Two lift actuators under a bed's seat need one anchor between two steel cross beams, 30 mm high, whose facing sides are 270 mm apart. From the point midway between the beams, level with their tops, the rear pins (10 mm) lie 70 mm down: the back's 0.5 mm toward the head, the legs' 42.6 mm toward the foot. The back's actuator points to the head, 6 to 15 degrees downward, and the legs' to the foot, 6 to 11 degrees downward; each pushes with up to 6,000 N. Their forked ends have slots 8.2 mm wide, with the floor 12 mm from the pin; from 18 mm out, a gearbox rises 26 mm above the axis. Boards lie on the beams. We need 4,000 a year.

The two thrusts point at each other, so I put both pins in one ear: when both drives push, the load mostly cancels in the 43 mm between the holes.

The part is one 6 mm S355 plate, laser cut, tumbled and welded between the beams. It is 269 mm long: at 270 mm, exactly the gap, beams that stand slightly close wouldn't let it in. The welds bridge the 0.5 mm left at each end. It has 1.1 mm of room on each side in the forks. The ear ends 11.5 mm from the centre of each 10.5 mm hole, 0.5 mm short of the slot's floor. Above it runs a blade 32 mm deep, 4 mm below the boards; its lower edge clears the gearboxes by about 10 mm.

The legs' drive alone is the worst case. Acting 50 mm below the blade's middle, it loads the head-side weld with about 1,480 N, which is 182 N m at the ear, 123 mm away. That makes 178 MPa, and about 210 with the direct push, against a yield of 355.

The model, in CadQuery:

```python
"""Spine. Takes both actuators' rear eyes; its origin is the middle of its top edge."""

from math import sqrt
import cadquery as cq

BEAM = (50, 30, 2.5, 5)
RAIL = (25, 25, 2, 4)
THICK = 6
M10_HOLE = 10.5
DECK_Z = 368
PIVOT_Z = 370
THIGH = 790
HIP = 1247
BEAM_Y = (860, 1180)
ROLLER_R = 18
ROLL_DROP = PIVOT_Z - DECK_Z + RAIL[1] + ROLLER_R  # roller axles and lift pivots lie so far under the hinges
ANCHOR_DROP = 27
LIFTS = {  # hinge; way along y; lift pivot from the hinge; arm; crank pin from the pivot; actuator drawn in; stroke
    "Back": (HIP, 1, 190, 330, complex(-80, -103), 345, 175),
    "Leg": (THIGH, -1, 125, 140, complex(-46, -71), 270, 100)}
SPINE_H = 32
END_GAP = 0.5  # at each end, so that it goes in between the beams; the welds bridge it


def lift_points(name):
    """Lift pivot, roller, crank pin and the actuator's rear pin."""
    hinge, way, offset, arm, crank, closed, _ = LIFTS[name]
    anchor = complex(crank.real - sqrt(closed**2 - (crank.imag + ANCHOR_DROP)**2), -ANCHOR_DROP)
    return [complex(hinge + way * (offset + p.real), PIVOT_Z - ROLL_DROP + p.imag) for p in (0, arm, crank, anchor)]


leg, back = (lift_points(n)[3] - complex(sum(BEAM_Y) / 2, DECK_Z - 4) for n in ("Leg", "Back"))
w, r = (BEAM_Y[1] - BEAM_Y[0] - BEAM[0]) / 2 - END_GAP, 11.5
corners = [(-w, 0), (-w, -SPINE_H), (leg.real - r, -SPINE_H), (leg.real - r, leg.imag - r),
           (back.real + r, back.imag - r), (back.real + r, -SPINE_H), (w, -SPINE_H), (w, 0)]

# the two inner corners, where the tab meets the bar
inner = cq.selectors.BoxSelector((-THICK, leg.real - r - 1, -SPINE_H - 1), (THICK, back.real + r + 1, -SPINE_H + 1))

result = (
    cq.Workplane("YZ")
    .polyline(corners).close()
    .pushPoints([(leg.real, leg.imag), (back.real, back.imag)]).circle(M10_HOLE / 2)
    .extrude(THICK / 2, both=True)
    .edges("|X").edges(inner).fillet(6)
    .edges("|X and (<Y or >Y)").fillet(3)
    .edges("|X and <Z").fillet(r)
)
```
